- The left eye of a mask-shaped toy handset. A small light on the circuit board behind it shines through.
- Datum: x to the right from the middle, y up from the chin, z out of the face, in mm.
- Opening in the face, straight through: corners at (-10.4, 44.6), (-10.4, 40.6), (-19.6, 35), (-26.6, 40.4) and (-28, 44.6).
- The face is ABS, with its inside at z 9.5 and its outside at z 11.
- The board's front is at z 1.9.
- The lens goes in from behind and must not push out or come loose in a 700 mm fall, since it would be a small part.
- 60,000 a year.

A loose lens would be a swallowing hazard, so the shape holds it as well as the joint. A flange 0.9 mm wider than the opening and 1.1 mm thick lies against the inside of the face, so the lens can't be pulled out forwards. Solvent cement keeps it from falling back.

The body fills the 1.5 mm wall with 0.05 mm of play all round. It stands 0.8 mm proud with bevelled edges, which catch the light and leave no sharp rim.

Tinted PC is clear and tough enough for the fall. It is injection moulded in a polished two-plate mould and gated into the flange, where the mark is hidden.

The part in build123d (millimetres):

```python
"""Left lens."""

import math
from functools import cache
from build123d import *

THIN = 1.5
BOND = 0.1
FACE_Z = 11
HAND_EYE = ((10.4, 44.6), (10.4, 40.6), (19.6, 35), (26.6, 40.4), (28, 44.6))


def slope(angle):
    return math.tan(math.radians(angle))


def outline(points, plane=Plane.XY):
    """A closed polygon as a face that looks along the plane's normal."""
    area = sum(a[0] * b[1] - a[1] * b[0] for a, b in zip(points, (*points[1:], points[0])))
    return Face(Wire.make_polygon([plane.from_local_coords(p) for p in (points if area > 0 else points[::-1])]))


def beside(points, by, closed=True):
    """The line that runs at a distance to the left of the given one."""
    points, out = [Vector(p) for p in points], []
    for k, p in enumerate(points):
        ways = [(b - a).normalized() for a, b, there in ((points[k - 1], p, k or closed), (p, points[(k + 1) % len(points)], k + 1 < len(points) or closed)) if there]
        middle = (ways[0] + ways[-1]).normalized()
        out.append((p.X - middle.Y * by / middle.dot(ways[0]), p.Y + middle.X * by / middle.dot(ways[0])))
    return out


def inside(points, by):
    area = sum(a[0] * b[1] - a[1] * b[0] for a, b in zip(points, (*points[1:], points[0])))
    return beside(points, math.copysign(1, area) * by)


def prism(points, start, end, draft=0.0, plane=Plane.XY):
    """The outline drawn from start to end along the plane's normal; with draft it narrows on its way."""
    if not draft:
        return Solid.extrude(outline(points, plane.offset(start)), plane.z_dir * (end - start))
    low = [plane.from_local_coords((*p, start)) for p in points]
    high = [plane.from_local_coords((*p, end)) for p in inside(points, abs(end - start) * slope(draft))]
    sides = [(low[k - 1], low[k], high[k], high[k - 1]) for k in range(len(low))]
    return Solid(Shell([Face(Wire.make_polygon(corners)) for corners in (low, high, *sides)]))


@cache
def make_right_lens():
    ceiling = FACE_Z - THIN
    with BuildPart() as lens:
        add([prism(inside(HAND_EYE, -0.9), ceiling - 1.1, ceiling), prism(inside(HAND_EYE, BOND / 2), ceiling, FACE_Z),
             prism(inside(HAND_EYE, BOND / 2), FACE_Z, FACE_Z + 0.8, 60)])
    return lens.part


left = make_right_lens()

with BuildPart() as right:
    add(mirror(left, Plane.YZ, mode=Mode.PRIVATE))

result = right.part
```
